On a wafer robot, a lift tube of 190 mm diameter slides up through the flat roof of a column, and this part holds the tube's hat seal above the liquid in a polypropylene drip tray on that roof. Counting heights from the roof, the tray's floor is welded round the part in a 250.3 mm opening and slopes by 1 degree, with its top at 8.5 mm on the tube's axis; the seal's brim, 220 mm across and 3 mm thick, must be free to settle 1.5 mm off centre and is then squeezed by 0.5 mm under a flat ring of 250 mm diameter, held by six M4 screws that reach the roof on a 234 mm circle. Dilute acids, alkalis and peroxide drip on it, it may stand 17 mm high at most, so that 30 mm is left for fingers between the 6 mm ring and the head that the tube carries, whose underside is 53 mm above the roof at the foot of the stroke, and 60 are needed a year.

The part has to weld to the tray and bear the same drips, so it is polypropylene too, milled from plate. At 60 a year a mould would not pay.

The tray's floor is highest on one side of the collar: 8.5 + 125 x tan 1° = 10.7 mm. A height of 16 mm keeps the joint under the ring 5 mm above the floor there.

The outside is 250 mm, for the tray's opening and the ring. The 196 mm bore leaves 3 mm round the tube. A recess of 223 mm gives the brim its 1.5 mm of float, and at 2.5 mm deep it leaves 0.5 mm of the brim standing proud for the ring to squeeze.

Six 4.5 mm holes pass right through. They lie outside the recess, with 3.2 mm of wall between, so no screw touches the seal.

The part in build123d (millimetres):

```python
"""Tray collar. Stands on the roof with flange sealant, and keeps the wiper above what lies in the tray. The wiper floats in its recess until the ring is screwed down."""

import math
from build123d import *

CLEARANCE = {2: 2.4, 2.5: 2.9, 3: 3.4, 4: 4.5, 5: 5.5, 6: 6.6}
COUNTERBORE = {2: 4.5, 2.5: 5, 3: 6.2, 4: 7.6, 5: 9.5, 6: 11}
TRAY_COLLAR_D = 250
TRAY_COLLAR_H = 16
WIPER_D = 220
WIPER_BRIM = 3
WIPER_SQUEEZE = 0.5
WIPER_FLOAT = 1.5
TUBE_D = 190


def polar(radius, angle, centre=(0, 0)):
    return centre[0] + radius * math.cos(math.radians(angle)), centre[1] + radius * math.sin(math.radians(angle))


def bolt_circle(pcd, count, start=0, centre=(0, 0)):
    return [polar(pcd / 2, start + 360 * k / count, centre) for k in range(count)]


def on_top(points, z):
    return [Location((x, y, z)) for x, y in points]


WIPER_HOLES = bolt_circle(234, 6, 30)
INWARD = Align.CENTER, Align.CENTER, Align.MAX
CUT = Mode.SUBTRACT


def drill(places, diameter, depth):
    with Locations(*places):
        Cylinder(diameter / 2, depth, align=INWARD, mode=CUT)


def clear(places, size, depth, sunk=0):
    drill(places, CLEARANCE[size], depth)
    if sunk:
        drill(places, COUNTERBORE[size], sunk)


def layer(sketch, z0, z1, mode=Mode.ADD):
    extrude(sketch.moved(Location((0, 0, z0))), z1 - z0, dir=(0, 0, 1), mode=mode)


def disc(diameter, centre=(0, 0), bore=0):
    with BuildSketch() as plan:
        with Locations(centre):
            Circle(diameter / 2)
            if bore:
                Circle(bore / 2, mode=CUT)
    return plan.sketch


WIPER_SEAT = TRAY_COLLAR_H - WIPER_BRIM + WIPER_SQUEEZE

with BuildPart() as collar:
    layer(disc(TRAY_COLLAR_D, bore=TUBE_D + 6), 0, TRAY_COLLAR_H)
    drill(on_top([(0, 0)], TRAY_COLLAR_H), WIPER_D + 2 * WIPER_FLOAT, TRAY_COLLAR_H - WIPER_SEAT)
    clear(on_top(WIPER_HOLES, TRAY_COLLAR_H), 4, TRAY_COLLAR_H)

result = collar.part
```
